- Side plate of a cargo hook; one stands at each side of the moving parts. 120 a year, used outdoors.
- Datum: where the load's ring lies, x forward, y up.
- The ring's wire is up to 13 mm thick. It comes up from below, often off centre, and needs 15 mm above the datum.
- Pins shared by both cheeks: jaw, 8 mm at (16, -5), 325 N; pawl, 6 mm at (-29, 24), 165 N; jaw stop, 4 mm at (23, -19).
- A 12 mm release shaft turns at (-78, 12) in bushes 14 mm outside and 6 mm long.
- The servo stands on M3 posts at x = -83 and -73, y = 46.85 and -2.65, on one side.
- M5 hanger bolts at (±34, 45.5); a sensor's lead leaves at (-14.75, 21).
- Ceiling at y = 56. Above y = 24, 7 mm is free outside the inner face.
- The pawl's tail must stay in reach behind x = -90.

Loads are small: the jaw pin puts about 163 N on each cheek, or 3.4 MPa on its hole in 6 mm plate. Thickness is set by the bush's 6 mm length and the 7 mm of room, so I take 6 mm 6061-T6, laser-cut.

The ring's slot is 16 mm wide, 3 mm more than the wire, and ends at y = 15. Below it the edges flare to 33 mm, so a ring offered off centre finds its way in. The plate ends at x = -90, which leaves the pawl's tail free for a hand, and its top stops 1 mm under the ceiling.

Pin holes are reamed 0.02 mm under size, so the dowels press in and need no clips. The bush's seat is reamed to 14 mm. The M3 threads for the servo are in every cheek, though only one side uses them. That keeps both cheeks the same part, with one cutting file and one jig.

The model, in FreeCAD:

```python
"""Hook cheek."""

import FreeCAD as App
import Part
from FreeCAD import Vector

BUSH_WALL = 1
PRESS = 0.02
PLATE_T = 8
PLATE_TOP = 400
HOOK_Z = 336
JAW_DEEP = 10
JAW_AT, JAW_PIN = (16, -JAW_DEEP / 2), 8
JAW_STOP_D = 4
JAW_STOP = (JAW_AT[0] + (JAW_DEEP + JAW_STOP_D) / 2, -19)  # open
PAWL_AT = (-29, 24)
PAWL_PIN = 6
RELEASE_AT = (-78, 12)
RELEASE_D = 12
CHEEK_T = 6
CHEEK_ENDS = (-90, 42)
CHEEK_LOW = -28
CHEEK_BOLT_X = 34
CHEEK_SLOT, CHEEK_SLOT_TOP = 16, 15           # takes a master link of 13 mm wire, 110 x 60 inside, EN 1677-4
HOOK_BLOCK = (100, 21)
FINGER_X = (-19.5, -10)
FINGER_LEAD = 21
CHEEK_BOLT_Z = PLATE_TOP - PLATE_T - HOOK_BLOCK[1] / 2
SERVO_HOLES = [(x, y) for x in (-34.85, 14.65) for y in (-5, 5)]
SIDES = (-1, 1)
CLEAR = {3: 3.4, 4: 4.5, 5: 5.5, 6: 6.6, 8: 9}


def drill(at, d, lead=0):
    """A hole through the cheek. lead: chamfer at the mouth."""
    x, y = at
    hole = Part.makeCylinder(d / 2, CHEEK_T, Vector(x, y, 0))
    if lead:
        hole = hole.fuse(Part.makeCone(d / 2, d / 2 + lead, lead, Vector(x, y, CHEEK_T - lead)))
    return hole


HOOK_TOP = PLATE_TOP - PLATE_T - HOOK_Z
FINGER_MID = sum(FINGER_X) / 2
CHEEK_BOLTS = [(s * CHEEK_BOLT_X, CHEEK_BOLT_Z - HOOK_Z) for s in SIDES]
SERVO_POINTS = [(RELEASE_AT[0] + y, RELEASE_AT[1] - x) for x, y in SERVO_HOLES]  # the servo stands upright; the load's ring swings 70 degrees before it comes near
CHEEK_HOLES = [drill(RELEASE_AT, RELEASE_D + 2 * BUSH_WALL, 0.5),
               *(drill(p, d - PRESS) for p, d in ((JAW_AT, JAW_PIN), (PAWL_AT, PAWL_PIN), (JAW_STOP, JAW_STOP_D))),
               *(drill(p, 3) for p in SERVO_POINTS),
               *(drill(p, CLEAR[5]) for p in [*CHEEK_BOLTS, (FINGER_MID, FINGER_LEAD)])]

(back, front), top, slot, throat, heel, chin = CHEEK_ENDS, HOOK_TOP - 1, CHEEK_SLOT / 2, -JAW_DEEP - 4, JAW_STOP[1] - 8, RELEASE_AT[1] - 20
slot_y = CHEEK_SLOT_TOP - slot
points = [(slot, slot_y), (slot, throat), (15, heel), (30, heel), (front, 5), (front, top), (back, top), (back, chin),
          (-58, chin), (-48, CHEEK_LOW), (-18, CHEEK_LOW), (-slot, throat), (-slot, slot_y)]
sides = Part.makePolygon([Vector(x, y, 0) for x, y in points])
slot_end = Part.Arc(Vector(-slot, slot_y, 0), Vector(0, CHEEK_SLOT_TOP, 0), Vector(slot, slot_y, 0)).toShape()  # the load's ring goes up here
outline = Part.Wire(sides.Edges + [slot_end])

cheek = Part.Face(outline).extrude(Vector(0, 0, CHEEK_T))
corners = [e for e in cheek.Edges if e.BoundBox.ZLength > CHEEK_T / 2 and abs(e.CenterOfMass.x) > slot + 1]
cheek = cheek.makeFillet(4, corners)
cheek = cheek.cut(CHEEK_HOLES)

result = cheek
Part.show(result)
```
